A plate with two motors hangs 19 mm below the sled of an autosampler, and four equal spacers hold it there and keep one motor centred under the sled's bearing. With the sled's underside and that bearing's axis as datum, they stand at x = ±26, y = ±30.5, where the sled has holes 6 mm across and 3.5 mm deep that go on as M4 threads, and the 3 mm plate has 6 mm holes through it; there is room for 14 mm across. The motors weigh 0.5 kg, a belt pulls the plate sideways with up to 60 N, and the plate must come off for service while the spacers stay in the sled: 1,200 pieces a year.

The spacer has to set a distance and a position at once, so it is a turned 6061 sleeve with a spigot at each end. The 8 mm body is 19 mm long between its shoulders, and these set the plate's height.

The two spigots differ on purpose. The upper one is 6.03 mm, a press fit in the sled, so it stays there. The lower one is 5.95 mm and slips into the plate, with 0.05 mm of play, so the plate comes off and returns to the same place.

Both are 2.5 mm long. That is 1 mm short of the sled's hole and 0.5 mm short of the plate's thickness, so the shoulders always seat first and a screw head clamps the plate, not the spigot.

A 4.3 mm bore lets one M4 screw run through plate and spacer into the sled. The belt's 60 N is only about 15 N for each.

CAD program (CadQuery, mm):

```python
"""Pillar. Its upper spigot is pressed into the sled; the lower one slips into the motor plate.
The origin is on the pillar's own axis at the lower shoulder, where the plate's upper face lies; the sled's underside is at z = 19.
SLED_Z and MOTOR_Z are the heights of the sled's and the plate's undersides above the table."""

import cadquery as cq

SLED_Z = 82
MOTOR_Z = 60
MOTOR_PLATE_T = 3
PILLAR_D = 8
PILLAR_H = SLED_Z - MOTOR_Z - MOTOR_PLATE_T
PILLAR_SPIGOT_D = 6
PILLAR_SPIGOT_L = 2.5
PILLAR_BORE = 4.3


def half_section(*points):
    """The section of a round piece, as (radius, height) corners."""
    return cq.Workplane("XZ").polyline(points).close()


r, bore, tight, loose, top = PILLAR_D / 2, PILLAR_BORE / 2, PILLAR_SPIGOT_D / 2 + 0.015, PILLAR_SPIGOT_D / 2 - 0.025, PILLAR_H + PILLAR_SPIGOT_L
pillar = half_section((bore, -PILLAR_SPIGOT_L), (loose - 0.3, -PILLAR_SPIGOT_L), (loose, 0.5 - PILLAR_SPIGOT_L), (loose, 0), (r, 0),
                      (r, PILLAR_H), (tight, PILLAR_H), (tight, top - 0.5), (tight - 0.3, top), (bore, top)).revolve(360, (0, 0, 0), (0, 1, 0))

result = pillar
```
